This cover keeps rain off the ceiling of a delivery robot's locker and hides a mobile-network antenna, 80 mm across and 18 mm high, that must send through it. From the centre of the ceiling's top face, four M5 pillars stand at (±280 across, ±325 along), 50 mm high; end walls stand 450 mm ahead and behind, and water must drain sideways in front of them. The ceiling is itself sealed, and the antenna leads leave through the front end wall, 80 mm left of centre and 24 mm up. Two antenna stalks sit 387 mm behind the centre, 330 mm out and 29 mm up, on faces leaning 37 degrees from upright, each with M4 screws 24 mm either side of its cable and a metal bridge beneath that takes knocks; 150 covers a year must last outdoors at −10 to 40 °C, hotter in the sun.

Sheet metal would screen the network antenna, so the roof is plastic: 3 mm ASA, vacuum formed, because 150 a year do not pay for a mould. It is a shallow tray turned over, with its top 53 mm above the ceiling so that its underside rests on the pillars.

The long sides slope in by 35 mm over 47 mm of height. That gives the stalks their 37 degree seats and sheds water outward. The ends lean in by 3 degrees and stop about 3 mm short of the end walls at the foot and 5 mm at the top, which leaves a gutter.

ASA grows about 2.9 mm a metre in 35 K, about 1.2 mm at the pillars. Their holes are 11 mm, so a 7 mm screw shoulder has 2 mm each way. The screws' heads do not seal these holes, and the ends stop 0.3 mm above the ceiling, so a little rain gets in; the sealed ceiling bears it, and it runs out under the long sides. Each stalk seat has a 15 mm cable hole between two of 4.5 mm, and the front end has a 20 mm hole for the antenna leads. That hole is open to the gutter, so a little rain gets in there too.

CAD program (build123d, mm):

```python
"""Roof, in its place on the robot: the origin lies on the floor midway between the axles, -y is forward and +x is left.

The centre of the ceiling's top face is at (0, -35, 1339.52).
"""

import math
from functools import cache
from build123d import *

SHELL = 3
OVERRUN = 12
LOCKER_FRONT, LOCKER_REAR, LOCKER_TOP = -485, 415, 1338
ROOF_TOP_IN = 50  # the roof's underside above the ceiling
ROOF_X, ROOF_FLAT_X = 347, 312
ANTENNA_Y = 360
SKIN = 1.52
SLIDE_HOLE = 11
MID_Y = (LOCKER_FRONT + LOCKER_REAR) / 2
ROOF_Z = LOCKER_TOP + SKIN
ROOF_FIX = (280, 325)
LEAD_HOLE = 12
ROOF_HOLE = (80, ROOF_Z + 24)


def outline(corners, inset=0.0):
    """A face through the corners (u, v) or (u, v, radius), drawn `inset` inside them; a negative radius is a chamfer."""
    points, n = [Vector(c[0], c[1]) for c in corners], len(corners)
    hand = math.copysign(1, sum(a.cross(b).Z for a, b in zip(points, points[1:] + points[:1])))
    runs = []
    for i, corner in enumerate(corners):
        before, after = (points[i] - points[i - 1]).normalized(), (points[(i + 1) % n] - points[i]).normalized()
        turn = math.atan2(before.cross(after).Z, before.dot(after))
        left = Vector(-before.Y - after.Y, before.X + after.X).normalized()
        tip = points[i] + left * (hand * inset / math.cos(turn / 2))
        if len(corner) > 2 and corner[2] < 0:
            runs.append([tip + before * corner[2], tip - after * corner[2]])
            continue
        radius = corner[2] - inset * hand * math.copysign(1, turn) if len(corner) > 2 else 0
        reach, sag = radius * abs(math.tan(turn / 2)), radius * (1 / math.cos(turn / 2) - 1)
        runs.append([tip - before * reach, tip + left * math.copysign(sag, turn), tip + after * reach] if radius > 0 else [tip])
    edges = []
    for run, following in zip(runs, runs[1:] + runs[:1]):
        if len(run) == 3:
            edges.append(Edge.make_three_point_arc(*run))
        elif len(run) == 2:
            edges.append(Edge.make_line(*run))
        if (run[-1] - following[0]).length > 1e-6:
            edges.append(Edge.make_line(run[-1], following[0]))
    face = Face(Wire(edges))
    return face if face.normal_at().Z > 0 else -face


def both_sides(half):
    """The corners of an outline that is symmetric about u = 0, from those of one half."""
    return [*half, *[(-c[0], *c[1:]) for c in reversed(half)]]


def facing(origin, normal, x_dir=None):
    """A place whose z axis points along the normal."""
    normal = Vector(normal).normalized()
    x_dir = x_dir or (Vector(0, 1, 0) if abs(normal.X) > 0.999 else Vector(1, 0, 0) - normal * normal.X)
    return Location(Plane(origin, x_dir=x_dir, z_dir=normal))


def edges_of(face, but):
    """The edges of a face, less those that lie on the plane `but`."""
    return [e for e in face.edges() if abs(but.to_local_coords(e.center()).Z) > 0.5]


def corners_of(x, y):
    return [(x, y), (-x, y), (-x, -y), (x, -y)]


@cache
def roof_body(wall):
    base, top = ROOF_Z - OVERRUN, ROOF_Z + ROOF_TOP_IN + SHELL
    with BuildPart() as body:
        with BuildSketch(Plane.XZ):
            add(outline(both_sides([(ROOF_X + 1, base - wall), (ROOF_X, ROOF_Z + 6, 12), (ROOF_FLAT_X, top, 14)]), wall))
        extrude(amount=600, both=True)
        with BuildSketch(Plane.YZ):
            add(outline([(LOCKER_FRONT + 1, base - 20), (LOCKER_REAR - 1, base - 20), (LOCKER_REAR - 6.5, top + 20), (LOCKER_FRONT + 6.5, top + 20)], wall))  # a gutter stays before each end wall
        extrude(amount=400, both=True, mode=Mode.INTERSECT)
        fillet([e for f in body.faces() if abs(f.normal_at().Y) > 0.99 for e in edges_of(f, Plane.XY.offset(base))], 10 - wall)
    return body.part


def formed(body, rim):
    """The shell that is left of this form on the far side of the trim plane."""
    with BuildPart() as shell:
        add(body(0))
        add(body(SHELL), mode=Mode.SUBTRACT)
        split(bisect_by=rim)
    return shell.part


def on_bevel(side, y, along):
    """A place on the roof's bevel, `along` up from its lower crease; y of the place points up the slope."""
    foot, head = Vector(ROOF_X, y, ROOF_Z + 6), Vector(ROOF_FLAT_X, y, ROOF_Z + ROOF_TOP_IN + SHELL)
    way = (head - foot).normalized()
    at = foot + way * along
    return facing((side * at.X, y, at.Z), (side * way.Z, 0, -way.X), (0, side, 0))


def on_front(x, y, z):
    return facing((x, y, z), (0, -1, 0))


def bore(places, diameter, depth=SHELL):
    """Cutters for holes through a wall whose outer face the places lie on."""
    return [place * Solid.make_cylinder(diameter / 2, depth + 2, Plane.XY.offset(-depth - 1)) for place in places]


STALK_SCREW = 24
BEVEL_MID = 29
ROOF_SCREWS = [(x, MID_Y + y) for x, y in corners_of(*ROOF_FIX)]


@cache
def make_roof():
    with BuildPart() as roof:
        add(formed(roof_body, Plane.XY.offset(ROOF_Z + 0.3)))
        add(bore([Pos(x, y, ROOF_Z + ROOF_TOP_IN + SHELL) for x, y in ROOF_SCREWS], SLIDE_HOLE), mode=Mode.SUBTRACT)
        for side in (1, -1):
            seat = on_bevel(side, ANTENNA_Y - 8, BEVEL_MID)
            add(bore([seat], LEAD_HOLE + 3) + bore([seat * Pos(u, 0) for u in (-STALK_SCREW, STALK_SCREW)], 4.5), mode=Mode.SUBTRACT)
        with Locations(on_front(ROOF_HOLE[0], LOCKER_FRONT + 5, ROOF_HOLE[1])):  # way for the antenna leads
            Cylinder(10, 12, mode=Mode.SUBTRACT)
    return roof.part


result = make_roof()
```
